- Needed: 600 a year, two for each robot arm.
- Each closes a round opening in the back of the hollow upper arm and holds the fitting through which a cable conduit enters.
- Datum: the centre of the opening, on the arm's flat machined face.
- The opening is 60 mm across. Four M5 threads, 8.5 mm deep, stand round it at ±34 mm in both directions.
- The conduit fitting has an M40 × 1.5 thread, 14 mm long, and a body of 46 mm across flats outside the arm.
- Its lock nut, 50 mm across flats and 6 mm thick, has to sit inside the opening.
- The conduit flexes as the shoulder or elbow turns, and tugs lightly at the fitting.
- Coolant and grinding dust must stay out (IP65).

The thread of the conduit fitting limits the thickness. A 5 mm plate and the 6 mm nut use 11 of its 14 mm, and 5 mm of steel stays flat under a tugging conduit. The part has no bends, so it is cut by laser from S235 plate, tumbled to take off the burrs, and painted.

The outline is an 88 mm square with 10 mm corners. It leaves a land at least 14 mm wide round the 60 mm opening for a bead of liquid gasket.

A 40.4 mm hole in the middle passes the M40 thread. The nut measures 57.7 mm over its corners, so it turns freely in the opening. Four 5.5 mm holes match the arm's threads.

The part in CadQuery (millimetres):

```python
"""Arm cover."""

import cadquery as cq

CLEARANCE = {3: 3.4, 4: 4.5, 5: 5.5, 6: 6.6, 8: 9, 10: 11, 12: 13.5, 16: 18}  # ISO 273, medium, but for M16, which has 17.5 there
PLATE_THICK = 5  # thicker plates, such as this one
ARM_COVER_SCREWS = [(x, y) for x in (-34, 34) for y in (-34, 34)]
CONDUIT_GLAND = 40  # thread

lid = (
    cq.Workplane("XY")
    .box(88, 88, PLATE_THICK, centered=(True, True, False))
    .edges("|Z")
    .fillet(10)
)

# Clearance holes right through
lid = (
    lid.faces(">Z")
    .workplane(origin=(0, 0, PLATE_THICK))
    .pushPoints(ARM_COVER_SCREWS)
    .hole(CLEARANCE[5])
)

lid = (
    lid.faces(">Z")
    .workplane(origin=(0, 0, PLATE_THICK))
    .hole(CONDUIT_GLAND + 0.4)
)

result = lid
```
